Please design the tip of a firefighting robot's jet pipe. It ends a stainless tube, 76 outside with a 2 mm wall, and has to turn the flow in it into a solid stream that stays together as long as possible.

The flow is 66 L/s and should leave at about 37 m/s. Water reaches the tip at roughly 0.55 MPa; the supply is 1.0 MPa. The net push of the water on the tip is forward, off the tube, and stays under 1 kN. Weight counts here, as the tip hangs 1.3 m out from the tilt axis. It may hit walls and branches. The water can carry sand. There is no need to change the stream's shape or to take the tip off. Thirty a year.

Flow and speed fix the mouth: 66 L/s at 37 m/s needs 1,784 mm², so the bore is 48 mm. The water must speed up without breaking away from the wall. I narrow the bore from the tube's 72 to 48 over 70 mm, about 10° a side, and let it run parallel for the last 20 to straighten the stream.

At the tube the wall is 2 mm, so both ends match for a butt weld. Even the full 1.0 MPa gives only 18 MPa there, and 1 kN over the weld's 465 mm² is 2 MPa. The outside stays at 76 for 60 mm, then tapers to 60, which takes weight off the end but keeps about 6 mm of wall behind the chamfered rim against knocks.

I turn it from hollow 304 bar, which resists sand and rust and welds to the tube. It weighs about 1.2 kg.

The model, in FreeCAD:

```python
"""Nozzle."""

import FreeCAD as App
import Part
from FreeCAD import Vector

BARREL_D = 76
BARREL_WALL = 2
NOZZLE_BORE = 48
NOZZLE_L = 90
NOZZLE_TAPER = 30

shoulder = Vector(BARREL_D / 2, 0, NOZZLE_L - NOZZLE_TAPER)
tip = Vector((NOZZLE_BORE + 12) / 2, 0, NOZZLE_L)
chamfer = 2  # along each side of the tip's corner

# Half the section, about z
profile = Part.makePolygon([
    Vector(BARREL_D / 2 - BARREL_WALL, 0, 0),
    Vector(BARREL_D / 2, 0, 0),
    shoulder,
    tip + (shoulder - tip).normalize() * chamfer,
    tip - Vector(chamfer, 0, 0),
    Vector(NOZZLE_BORE / 2, 0, NOZZLE_L),
    Vector(NOZZLE_BORE / 2, 0, NOZZLE_L - 20),
    Vector(BARREL_D / 2 - BARREL_WALL, 0, 0),
])
nozzle = Part.Face(profile).revolve(Vector(0, 0, 0), Vector(0, 0, 1), 360)

result = nozzle
Part.show(result)
```
